A motor pinion would otherwise overhang its gearhead; this part supports its free end. Stations are from the gearhead's face, along the pinion's axis.

- It holds a 6805 bearing, 25 x 37 x 7, from 27 to 34. The pinion ends at 34.
- Two posts stand 33 mm either side of the axis and end at 27, each with a spigot 10 mm across and 1.5 long.
- An M6 bolt comes up through each post and reaches station 35.
- Tooth force: up to 2.7 kN, 13 mm from the gearhead's face.
- The bearing is pressed in first, from the gearhead's side, and must not pass through.
- Bearing and posts must line up without adjustment.
- Dry, sealed room; aluminium barred. 80 a year.

Taking the gearhead's face as the other support, the bearing sees about 2.7 × 13 / 30.5 = 1.15 kN. That is little for steel, so S235 plate does, and position matters more than strength.

The plate is 8 thick: 7 for the bearing and a 1 mm lip, bored 33, that stops its outer ring and clears the journal. The seat is 36.99 for a light press.

The outline is a band laid round a 48 mm middle and two 18 mm ends. It leaves 5.5 mm of wall round the bearing and no spare metal elsewhere.

The laser cuts the outline. Bearing seat and both spigot seats, 1.7 deep, are then cut in one set-up, so the spigots set the pinion's place and the bolts only clamp. The bolts thread into the plate itself, with 6.3 mm of engagement, so no nuts are needed.

The model, in CadQuery:

```python
"""Outrigger. z = 0 is its face toward the gearhead, at station 27, and z points away from the gearhead; the posts lie along x."""

from math import acos, cos, degrees, radians, sin
import cadquery as cq


def polar(radius, angle, about=(0, 0)):
    return about[0] + radius * cos(radians(angle)), about[1] + radius * sin(radians(angle))


M6 = 6
LIGHT_PRESS = 0.01
SPIGOT_D = 10
SPIGOT_L = 1.5
JOURNAL_AT, JOURNAL_SEAT, JOURNAL_CLEAR = 27, 37 - LIGHT_PRESS, 33
OUTRIGGER_R = 33
OUTRIGGER_T = 8
OUTRIGGER_BOSS = 9

SPIGOT_SEAT, JOURNAL_L = SPIGOT_L + 0.2, 34 - JOURNAL_AT
JOURNAL_RING = 24

# The outline is a band laid round the journal ring and the two bosses, touching them at this angle from x
touch = degrees(acos((JOURNAL_RING - OUTRIGGER_BOSS) / OUTRIGGER_R))
right, left = (OUTRIGGER_R, 0), (-OUTRIGGER_R, 0)

plate = (
    cq.Workplane("XY")
    .moveTo(*polar(OUTRIGGER_BOSS, -touch, right))
    .threePointArc((OUTRIGGER_R + OUTRIGGER_BOSS, 0), polar(OUTRIGGER_BOSS, touch, right))
    .lineTo(*polar(JOURNAL_RING, touch))
    .threePointArc((0, JOURNAL_RING), polar(JOURNAL_RING, 180 - touch))
    .lineTo(*polar(OUTRIGGER_BOSS, 180 - touch, left))
    .threePointArc((-OUTRIGGER_R - OUTRIGGER_BOSS, 0), polar(OUTRIGGER_BOSS, 180 + touch, left))
    .lineTo(*polar(JOURNAL_RING, 180 + touch))
    .threePointArc((0, -JOURNAL_RING), polar(JOURNAL_RING, -touch))
    .close()
    .extrude(OUTRIGGER_T)
)

# The journal and spigot seats open toward the gearhead
plate = (
    plate.faces("<Z")
    .workplane(origin=(0, 0, 0))
    .pushPoints([(0, 0)])
    .cboreHole(JOURNAL_CLEAR, JOURNAL_SEAT, JOURNAL_L)
    .pushPoints([right, left])
    .cboreHole(M6, SPIGOT_D, SPIGOT_SEAT)
)

result = plate
```
